The output encoder of a robot's wrist joint rides on a turning tube, and its reading head must not turn with it. The tube can shift slightly along its axis, and the head has to follow without loading its small balls. Design its support. Ball drag is about 3 mNm, and one encoder count is 12 µrad.

On the joint's axis, the head is Ø28 and hangs under the support. Its neck, Ø15.4, passes up through it, and two M2 threads lie on a 10.65 mm radius at 90° and 270°. The support is clamped between M3 posts, 5.5 mm across flats, on a 30 mm radius at 60°, 180° and 300°. Two wire trunks are tied to its outer edge, near 85° and 275°. Other wires pass at 0°; a solenoid, 10 mm radially by 13 mm, rises at 180°, 21 mm out. Keep both places free. It is dry inside. 12,000 a year.

One flat spring does both jobs: thin sheet bends easily out of its plane and is stiff within it. Stainless 304, 0.8 mm thick, needs no plating, and at 12,000 a year the whole outline is blanked in a press and tumbled.

A Ø27 hub carries the head. A rim 5 mm wide runs round from the first post to the last by way of 180°, which leaves the wire side open and gives the trunks something to be tied to.

Between hub and rim lie two meanders, near 95° on each side and clear of the solenoid, each with three webs 3 mm wide. Narrow webs would also give along the axis, but would let the head turn when the drag reverses. These hold it with about 440 Nm/rad by estimate, so when 3 mNm of drag reverses, the head turns 2 × 7 = 14 µrad, about one count. Inner and outer corners are rounded to 0.5 mm, for the press tool and against cracks.

The part in FreeCAD (millimetres):

```python
"""Small meander plate."""

import math
import FreeCAD as App
import Part
from FreeCAD import Vector

CLEARANCE = {2: 2.4, 2.5: 2.7, 3: 3.4, 4: 4.5, 6: 6.6, 8: 8.5}
post_circle, posts = 30, (60, 180, 300)
tube_r = 6
encoder_r = 14
meanders, meander_web = 3, 3
POST_THREAD = 3
READER_WALL = 1.7
SHEET, ANGLE, SPREAD, RIM, EYE = 0.8, 95, 22, 2.5, 3.4
ROUND = 0.5  # fillet at every corner of the outline


def polar(r, angle, z=0):
    return Vector(r * math.cos(math.radians(angle)), r * math.sin(math.radians(angle)), z)


def arc(a, b, centre=Vector(0, 0, 0)):
    """The shorter arc from a to b."""
    middle = (a - centre) + (b - centre)
    middle.normalize()
    return Part.Arc(a, centre + middle * (a - centre).Length, b).toShape()


def wall(angle, low, high, low_way, high_way):
    """A radial wall with its two fillets, from the arc at its low end to the arc at its high end."""
    ends = []
    for r, up, way in ((low, 1, low_way), (high, -1, high_way)):
        c = r + up * ROUND
        turn = math.degrees(math.asin(ROUND / c))
        on_arc = polar(r, angle + way * turn)
        on_wall = polar(math.sqrt(c ** 2 - ROUND ** 2), angle)
        ends.append((on_arc, on_wall, polar(c, angle + way * turn)))
    (start, a, low_centre), (end, b, high_centre) = ends
    edges = [arc(start, a, low_centre), Part.LineSegment(a, b).toShape(), arc(b, end, high_centre)]
    return start, edges, end


def eye_corner(angle, r, up, way):
    """The fillet between the rim's arc and the eye round a post."""
    c = r + up * ROUND
    turn = math.degrees(math.acos((post_circle ** 2 + c ** 2 - (EYE + ROUND) ** 2) / (2 * post_circle * c)))
    post, centre = polar(post_circle, angle), polar(c, angle + way * turn)
    on_rim = polar(r, angle + way * turn)
    on_eye = post + (centre - post) * (EYE / (EYE + ROUND))
    return on_rim, arc(on_rim, on_eye, centre), on_eye


def join(walls):
    """The edges of a row of walls and of the arcs between them."""
    edges = []
    for i, (start, wall_edges, end) in enumerate(walls):
        if i:
            edges.append(arc(walls[i - 1][2], start))
        edges += wall_edges
    return edges


def plate(half, start, start_x, end, end_x):
    """Mirrors half an outline, closes it across the x axis and extrudes it."""
    start_arc, end_arc = [Part.Arc(p, Vector(x, 0, 0), Vector(p.x, -p.y, 0)).toShape()
                          for p, x in ((start, start_x), (end, end_x))]
    other_half = [e.mirror(Vector(0, 0, 0), Vector(0, 1, 0)) for e in reversed(half)]
    wire = Part.Wire(half + [end_arc] + other_half + [start_arc])
    return Part.Face(wire).extrude(Vector(0, 0, SHEET))


hub, rim, web = encoder_r - 0.5, post_circle - RIM, meander_web
step = (rim - hub + web) / (meanders + 1)

# the two sides of the meander, from the hub to the rim
outer_walls, inner_walls = [], []
for k in range(meanders + 1):
    r = hub + k * step
    way = (-1) ** (meanders - k)
    edge = ANGLE + way * SPREAD
    long_wall = wall(edge,
                     r - web if k else hub,
                     r + step if k < meanders else rim,
                     -way if k else way,
                     -way if k < meanders else way)
    short_wall = wall(edge - way * math.degrees(web / r), r, r + step - web, -way, -way)
    if way < 0:
        outer_walls.append(long_wall)
        inner_walls.append(short_wall)
    else:
        outer_walls.append(short_wall)
        inner_walls.append(long_wall)

# outside: along the meander, round the first eye and along the rim to the middle eye
rim_a, fillet_a, eye_a = eye_corner(posts[0], rim, -1, 1)
rim_b, fillet_b, eye_b = eye_corner(posts[0], post_circle + RIM, 1, 1)
rim_c, fillet_c, eye_c = eye_corner(posts[1], post_circle + RIM, 1, -1)
eye_end = polar(post_circle, posts[0]) + polar(EYE, posts[0] - 90)
half = join(outer_walls) + [
    arc(outer_walls[-1][2], rim_a),
    fillet_a,
    Part.Arc(eye_a, eye_end, eye_b).toShape(),
    fillet_b,
    arc(rim_b, rim_c),
    fillet_c,
]
body = plate(half, outer_walls[0][0], hub, eye_c, -post_circle - EYE)

# opening between the two meanders
rim_d, fillet_d, eye_d = eye_corner(posts[1], rim, -1, -1)
half = join(inner_walls) + [arc(inner_walls[-1][2], rim_d), fillet_d]
opening = plate(half, inner_walls[0][0], -hub, eye_d, -post_circle + EYE)

holes = [Part.makeCylinder(tube_r + READER_WALL + 0.1, SHEET)]
for angle in posts:
    holes.append(Part.makeCylinder(CLEARANCE[POST_THREAD] / 2, SHEET, polar(post_circle, angle)))
for angle in (90, 270):
    reader_screw = polar((encoder_r + tube_r + READER_WALL) / 2 - 0.2, angle)
    holes.append(Part.makeCylinder(CLEARANCE[2] / 2, SHEET, reader_screw))

result = body.cut([opening] + holes)
Part.show(result)
```
